- Closes the back of a camera's tubular head, which tilts between two arms.
- Datum: rear shoulder of the tube, distances backward in mm. The tilt axis is 59 in front of it.
- Tube: 84 outside. Neck 80.4 across and 4.8 long, with a groove 0.6 deep all round, 1.9 behind the shoulder.
- When the lens looks straight up, the cap swings over a floor 86 from the tilt axis. Keep at least 1 mm of running gap.
- No visible screws; a technician must be able to take it off with a flat blade, and it must stay on when the head is handled.
- Indoors, up to 40 °C.
- 20,000 a year.

The cap has to snap on and come off again, which suits a PC-ABS moulding drawn off toward the rear. The skirt is 80.6 mm inside, so it slides over the neck with 0.1 mm a side, and it is 1.7 mm thick.

Four beads, each 16 mm long and 0.6 mm high, lock into the groove with about 0.5 mm of lap. Short beads let the skirt between them give; a full ring would have to stretch all round. Their 45° backs release from the mould core and under a blade, for which a notch 6 mm wide is cut at the seam. The holding force has to be tried on first samples.

The cap reaches 15 mm behind the shoulder, 74 mm from the tilt axis. With a square edge its corner would swing on 84.9 mm and clear the floor by only 1.1 mm. A 10 mm round brings that to 81.5 mm and the gap to 4.5 mm. The end wall is 2 mm thick.

CAD program (CadQuery, mm):

```python
"""Rear cap. The origin is on the tilt axis, y runs backward and z up; the tube's rear shoulder is at y = 59."""

import cadquery as cq

WALL = 2
HEAD_R = 42
HEAD_REAR, CAP_SEAM, CAP_ROUND = 74, 59, 10
SKIRT_IN = HEAD_R - 1.7
NECK_L = 4.8
BEAD = 0.6
BEAD_AT = 2
BEAD_L = 16


def turned(profile):
    """A solid of revolution from (radius, place along the axis)."""
    return cq.Workplane("XY").polyline(profile).close().revolve(360, (0, 0, 0), (0, 1, 0))


def bead(radius, y, way):
    """The section of a snap bead, or of its groove. Its back slopes 45 degrees, to leave the mould and to be prised off."""
    return [(radius, y - way * 1.2), (radius - BEAD, y - way * 0.2), (radius - BEAD, y + way * 0.3), (radius, y + way * (0.3 + BEAD))]


def beads(seam, way):
    """Four short beads inside the cap's skirt."""
    section = bead(SKIRT_IN, seam + way * BEAD_AT, way)
    ring = turned([*section, (SKIRT_IN + 0.5, section[-1][1]), (SKIRT_IN + 0.5, section[0][1])])
    bar = cq.Workplane("XY").box(BEAD_L, 2 * HEAD_REAR, 3 * HEAD_R)
    cross = bar.rotate((0, 0, 0), (0, 1, 0), -45).union(bar.rotate((0, 0, 0), (0, 1, 0), 45))
    return ring.intersect(cross)


def pry_notch(seam):
    """A notch for a blade, under the head."""
    return cq.Workplane("XY", origin=(0, seam, -HEAD_R)).box(6, 1.6, 5)


outside = (
    turned([(0, CAP_SEAM + 0.1), (HEAD_R, CAP_SEAM + 0.1), (HEAD_R - 0.3, HEAD_REAR), (0, HEAD_REAR)])
    .faces(">Y").edges().fillet(CAP_ROUND)
)
inside = (
    turned([(0, CAP_SEAM + 0.1), (SKIRT_IN, CAP_SEAM + 0.1), (SKIRT_IN - 0.05, CAP_SEAM + NECK_L),
            (SKIRT_IN - 0.3, HEAD_REAR - WALL), (0, HEAD_REAR - WALL)])
    .faces(">Y").edges().fillet(CAP_ROUND - WALL)
)

cap = outside.cut(inside).union(beads(CAP_SEAM, 1)).cut(pry_notch(CAP_SEAM))

result = cap
```
